A lift's ball screw ends below a robot's deck, with a belt pulley and then a safety brake on it. Design what holds the brake.

- Datum: the screw's axis at the deck's flat underside.
- The brake's seat faces down, 55 mm below the deck. The brake is 84 mm across, 25 mm long and weighs 0.8 kg. Three M4 x 30 screws on a 74 mm circle hold it.
- The screw's end is 17 mm in diameter and passes through to the brake.
- The pulley with its belt is 136 mm across. Its hub reaches 47 mm below the deck. The belt leaves to one side, toward the motor.
- The deck has four M6 threads, 30 mm either way along the belt and 96 mm either way across it.
- Braking torque: 4 N m.
- Dry, some dust. 100 a year.

The bracket has to reach round a large pulley and still let the belt out. A bridge does both: one leg stands on either side of the belt, and the two sides along its run are open.

It is one strip of 4 mm S235, 90 mm wide, laser cut, bent four times and zinc plated. The legs are 152 mm apart inside, which leaves about 8 mm on each side of the belt. The floor's top lies 51 mm below the deck, 4 mm under the pulley's hub.

Torque is a small load: 4 N m on a 37 mm radius is 36 N per brake screw. The thickness serves the M4 threads, which are cut straight into the floor. A 30 mm hole clears the screw's end. The holes are made in a jig after bending, so that bend errors do not shift the brake against the feet.

The model, in FreeCAD:

```python
"""Brake bracket. It carries the screw's brake and reaches round the pulley. Its origin lies on the screw's axis at the ground, with z up and x along the belt; the deck's underside is at z = 246."""

from math import cos, radians, sin

import FreeCAD as App
import Part
from FreeCAD import Vector

DECK_T = 12
DECK_Z = 258
UNDER_Z = DECK_Z - DECK_T
BRAKE_Z = 191
BRAKE_PCD = 74
BRACKET_T = 4
BRACKET_Y = 80
CLEAR = {3: 3.4, 4: 4.5, 5: 5.5, 6: 6.6, 8: 9, 10: 11}


def circle(pcd, n, start=0):
    return [(pcd / 2 * cos(radians(start + 360 * k / n)), pcd / 2 * sin(radians(start + 360 * k / n))) for k in range(n)]


def four(a, b):
    return [(s * a, t * b) for s in (-1, 1) for t in (-1, 1)]


def round_bends(shape, corners, r):
    """Round the edges along x that pass through these points (y, z)."""
    edges = [e for e in shape.Edges if any(e.CenterOfMass.distanceToPoint(Vector(0, y, z)) < 1e-4 for y, z in corners)]
    return shape.makeFillet(r, edges)


def holes(points, z, d, depth):
    """Cylinders that rise from z by depth."""
    return [Part.makeCylinder(d / 2, depth, Vector(x, y, z)) for x, y in points]


BRACKET_POINTS = four(30, BRACKET_Y + 16)
BRAKE_POINTS = circle(BRAKE_PCD, 3, 90)

foot, t = BRACKET_Y + 28, BRACKET_T
inner = BRACKET_Y - t
half = [
    (BRACKET_Y, BRAKE_Z),
    (BRACKET_Y, UNDER_Z - t),
    (foot, UNDER_Z - t),
    (foot, UNDER_Z),
    (inner, UNDER_Z),
    (inner, BRAKE_Z + t),
]
profile = [Vector(-45, y, z) for y, z in half + [(-y, z) for y, z in reversed(half)]]
bracket = Part.Face(Part.makePolygon(profile + profile[:1])).extrude(Vector(90, 0, 0))

# The sheet's bends have an inside radius of t
bracket = round_bends(bracket, [(s * y, z) for s in (-1, 1) for y, z in ((BRACKET_Y, UNDER_Z - t), (inner, BRAKE_Z + t))], t)
bracket = round_bends(bracket, [(s * y, z) for s in (-1, 1) for y, z in ((inner, UNDER_Z), (BRACKET_Y, BRAKE_Z))], 2 * t)

bracket = bracket.cut(
    holes([(0, 0)], BRAKE_Z, 30, t)
    + holes(BRAKE_POINTS, BRAKE_Z, 4, t)
    + holes(BRACKET_POINTS, UNDER_Z - t, CLEAR[6], t)
)

result = bracket
Part.show(result)
```
